A cabinet door is stopped at 120° by a flat steel stay, which turns on an upright pin above the door opening. The bracket that carries this pin is fixed to a steel rail, whose front face lies 21 mm behind the pin's axis. The stay rests on the bracket's top; the rail reaches 24 mm above that level and 36 mm below it. The pin is 8 mm thick, with a 6 mm spigot, 4 mm long, to be pressed in from above. With the door shut, its sheet is 17.5 mm in front of the axis, and a track on it begins 33 mm to the right. A push of 100 N on the open door's edge pulls the pin with 760 N, mostly sideways, 2 mm above the bracket. 3000 are made a year.

The pin needs a level seat 21 mm in front of an upright face, so the bracket is a plain angle. It is laser cut from 4 mm mild steel, bent once and welded to the rail. The thickness matches the 4 mm spigot, which is then held over its full length. The seat is drilled and reamed to 6 mm, because a laser-cut hole is too rough for a press fit.

The bracket is 26 mm wide, with a round end about the pin, which stays 4.5 mm clear of the shut door. A 30 mm leg gives length for the welds and ends above the rail's lower edge.

Even with all 760 N sideways, the flat arm sees at most 760 × 17 = 12.9 Nm. It offers 4 × 26² / 6 = 451 mm³, so the stress is 29 MPa. The weak spot is the bend: where it meets the leg, the same pull twists the sheet with 760 × 19 = 14.4 Nm. Against twisting, the sheet offers only 0.3 × 26 × 4² = 125 mm³, so the shear stress is about 115 MPa, and mild steel yields in shear at about 136 MPa.

With welds on the leg alone, the bracket holds the push but has little reserve for a slammed door. A weld must therefore also fill the groove between bend and rail, over the full 26 mm and flush with the bracket's top, to lead the pull straight into the rail. With a throat of 2.5 mm, it sees 760 × 21 / (2.5 × 26² / 6) = 57 MPa. The slammed door is still to be tested.

The part in FreeCAD (millimetres):

```python
"""Stay bracket. Origin: the pin's axis, on its top."""

import math

import FreeCAD as App
import Part
from FreeCAD import Vector

FRAME_FRONT = 40
PIN_SPIGOT = 6
ARM_T = 4
ARM_W = 26
STAY_Y = 19
STAY_LEG = 30

back = FRAME_FRONT - STAY_Y

# Section of a bent sheet: the inside radius is one thickness
inner_r = ARM_T
outer_r = inner_r + ARM_T
bend_y = back - outer_r
bend_z = -outer_r


def point(y, z):
    """A point of the section, on the bracket's left side."""
    return Vector(-ARM_W / 2, y, z)


def bend(r):
    """The quarter arc of the bend, from the leg to the arm."""
    d = r * math.sqrt(0.5)
    return Part.Arc(
        point(bend_y + r, bend_z),
        point(bend_y + d, bend_z + d),
        point(bend_y, bend_z + r),
    ).toShape()


section = Part.Wire([
    Part.makeLine(point(back, -STAY_LEG), point(back, bend_z)),
    bend(outer_r),
    Part.makeLine(point(bend_y, 0), point(0, 0)),
    Part.makeLine(point(0, 0), point(0, -ARM_T)),
    Part.makeLine(point(0, -ARM_T), point(bend_y, -ARM_T)),
    bend(inner_r),
    Part.makeLine(point(back - ARM_T, bend_z), point(back - ARM_T, -STAY_LEG)),
    Part.makeLine(point(back - ARM_T, -STAY_LEG), point(back, -STAY_LEG)),
])
stay = Part.Face(section).extrude(Vector(ARM_W, 0, 0))

# Round end of the arm, about the pin
end = Part.makeCylinder(ARM_W / 2, ARM_T, Vector(0, 0, -ARM_T), Vector(0, 0, 1), 180)
end.rotate(Vector(0, 0, 0), Vector(0, 0, 1), 180)
stay = stay.fuse(end).removeSplitter()

stay = stay.cut(Part.makeCylinder(PIN_SPIGOT / 2, ARM_T, Vector(0, 0, -ARM_T)))  # reamed

result = stay
Part.show(result)
```
